An insect walks on a 40 mm ball that sits in a printed body let into a robot's deck. This cover fixes the body and surrounds the ball. Origin on the deck's top under the ball's centre, in mm.

- Ball: centre at z 4.5. It lifts out by hand but must stay in when the robot jolts.
- The body's flange lies on the deck: 54 × 74, corners R3.5, 2.3 thick, give or take 0.25. It must always be clamped.
- M3 screws at (±23, ±33) pass through cover, flange and deck.
- Two upright discs, 13 across and 1 thick, turn beneath. They are centred at (21.5, −18.4), lying along x, and (−18.4, 21.5), lying along y. Their tops reach z 2.8.
- Deck openings up to 28.7 from the centre are to be covered.
- Neighbours stand at x 30 and y ±43.
- Five a year.

I mill this from black acetal, which cuts cleanly and needs no finish. The underside and outline come first, then the collar and bore.

The plate is 58 × 78 × 5 and covers the deck's openings. A recess of 54.6 × 74.6 locates the flange. It is 2 deep, less than the thinnest flange, so the screws always clamp the flange and not the rim.

The discs would strike the recess's roof at z 2.3. Two round reliefs, 1.2 deeper, leave them 0.7 above and keep a roof of 1.8. They lie symmetrically, so the plate fits either way round.

The bore is 41.5, which gives the ball 0.75 all round. A collar, 3 high, carries the bore on to 3 above the ball's middle, where a small step widens it. A jolt must lift the ball by about that much before it can start to roll out, yet fingers still reach its top.

The model, in CadQuery:

```python
"""Trackball plate. z = 0 is its underside, which stands 0.3 above the deck's top."""

import cadquery as cq

SIDES = (-1, 1)  # left, right
M3_CLEAR = 3.4
PLATE_L, PLATE_W, PLATE_T, PLATE_R = 58, 78, 5, 1
COLLAR_D, COLLAR_H, COLLAR_BORE, COLLAR_CHAMFER = 45.5, 3, 41.5, 0.3
LIP_D, LIP_DROP = 43, 0.8  # a step inside the collar
PLATE_SCREW_X, PLATE_SCREW_Y = 23, 33
PLATE_SCREWS = [(sx * PLATE_SCREW_X, sy * PLATE_SCREW_Y) for sy in SIDES for sx in SIDES]
FLANGE_L = 54
FLANGE_W = 74
FLANGE_R = 3.5
FLANGE_PLAY = 0.3
RECESS_DEPTH = 2  # less than the thinnest flange, so the plate always clamps it
RELIEF_D, RELIEF_OFF, RELIEF_DEPTH = 12, 20.5, 1.2  # in the plate, over the discs; it goes on either way round
RELIEFS = [(s * RELIEF_OFF, -s * RELIEF_OFF) for s in SIDES]

plate = (
    cq.Workplane("XY")
    .box(PLATE_L, PLATE_W, PLATE_T, centered=(True, True, False))
    .edges("|Z")
    .fillet(PLATE_R)
    .faces(">Z")
    .workplane()
    .circle(COLLAR_D / 2)
    .extrude(COLLAR_H)
    .faces(">Z")
    .workplane()
    .cboreHole(COLLAR_BORE, LIP_D, LIP_DROP)
    .faces(">Z")
    .edges()
    .chamfer(COLLAR_CHAMFER)
)

# recess that locates and clamps the body's flange
recess = (
    cq.Workplane("XY")
    .box(
        FLANGE_L + 2 * FLANGE_PLAY,
        FLANGE_W + 2 * FLANGE_PLAY,
        RECESS_DEPTH,
        centered=(True, True, False),
    )
    .edges("|Z")
    .fillet(FLANGE_R)
)

# room for the encoder discs
reliefs = (
    cq.Workplane("XY")
    .pushPoints(RELIEFS)
    .circle(RELIEF_D / 2)
    .extrude(RECESS_DEPTH + RELIEF_DEPTH)
)

screws = cq.Workplane("XY").pushPoints(PLATE_SCREWS).circle(M3_CLEAR / 2).extrude(PLATE_T)

result = plate.cut(recess).cut(reliefs).cut(screws)
```
